A lock plug of soft cast metal needs a hard, clean face that also keeps a small flap and its hinge pin in the plug's head. From the head's flat top down: the head is 16.24 mm across with a 1.1 mm edge radius. At 3.3 mm it begins to narrow at 45°, by 0.5 mm a side. Two dimples 0.4 mm deep, each part of a ball of 1.38 mm radius, lie opposite each other at 2.2 mm, in line with the keyway. The key's blade is 7 × 1.9 mm, and its shoulder, flat over a width of 9.1 mm, comes to rest on this face each time. The plug turns in an opening that narrows from 17.8 to 17.5 mm. Fingers, damp and splashing water reach it. 100,000 a year.

Keys scratch and knock this face for years, so it is 304 stainless steel, 0.38 mm thick, which needs no coating. It is blanked from strip with a peel-off film, drawn to a shallow cup of 17 mm, and pierced last so that the draw can't distort the slot. The cup clears the opening round it by 0.3 to 0.4 mm.

The outside edge has a radius of 1.5 mm, about three thicknesses at the inside, which the draw needs. The slot is 8.6 × 2.6 mm: it leaves 0.8 mm at the ends of the blade and 0.35 at its sides, so the key finds its way in, while the shoulder still lands on steel.

At assembly the rim is rolled in under the head, where it narrows. That holds the cap on, but it could still slip round, so the skirt is dented into the two dimples.

The model, in OpenSCAD:

```openscad
// Cap. Z points out of the lock along the plug's axis; the head's flat top is at z = 3.62, not at 0.

$fn = 96;
eps = 0.01;

FACE = 4;
CAP_D = 17;
CAP_T = 0.38;
CAP_R = 1.5;
SLOT_L = 8.6;
SLOT_W = 2.6;
SLOT_R = 0.3;
CRIMP_Z = 0.3;
CRIMP = 0.5;
DENT = 0.4;
DENT_R = 1;
DENT_Z = 1.4;
HEAD_TOP = FACE - CAP_T;

crimped = true;

rim = CRIMP_Z - CRIMP - (crimped ? 0 : 0.1);

// Two dents in the cap's skirt key it to the plug.
module dents(radius) {
    for (a = [0, 180])
        rotate([0, 0, a])
            translate([CAP_D / 2 + DENT_R - DENT, 0, DENT_Z])
                sphere(r = radius);
}

// The solid that fills the cap's inside or outside; its rim may be turned in and its skirt dented.
// It reaches past the rim by over.
module cup(radius, top, corner, bottom, crimp = 0, dent = 0, over = 0) {
    difference() {
        rotate_extrude()
            polygon([
                [0, top],
                for (a = [90 : -360 / $fn : 0])
                    [radius - corner + corner * cos(a), top - corner + corner * sin(a)],
                [radius, bottom + crimp],
                if (crimp > 0) [radius - crimp, bottom],
                if (over > 0) [radius - crimp, bottom - over],
                [0, bottom - over]
            ]);
        if (dent > 0)
            dents(dent);
    }
}

module slot() {
    translate([0, 0, HEAD_TOP - eps])
        linear_extrude(CAP_T + 2 * eps)
            offset(r = SLOT_R)
                square([SLOT_L - 2 * SLOT_R, SLOT_W - 2 * SLOT_R], center = true);
}

module cap() {
    difference() {
        cup(CAP_D / 2, FACE, CAP_R, rim,
            crimp = crimped ? CRIMP - 0.1 : 0,
            dent = crimped ? DENT_R : 0);
        cup(CAP_D / 2 - CAP_T, HEAD_TOP, CAP_R - CAP_T, rim,
            crimp = crimped ? CRIMP : 0,
            dent = crimped ? DENT_R + CAP_T : 0,
            over = eps);
        slot();
    }
}

cap();
```
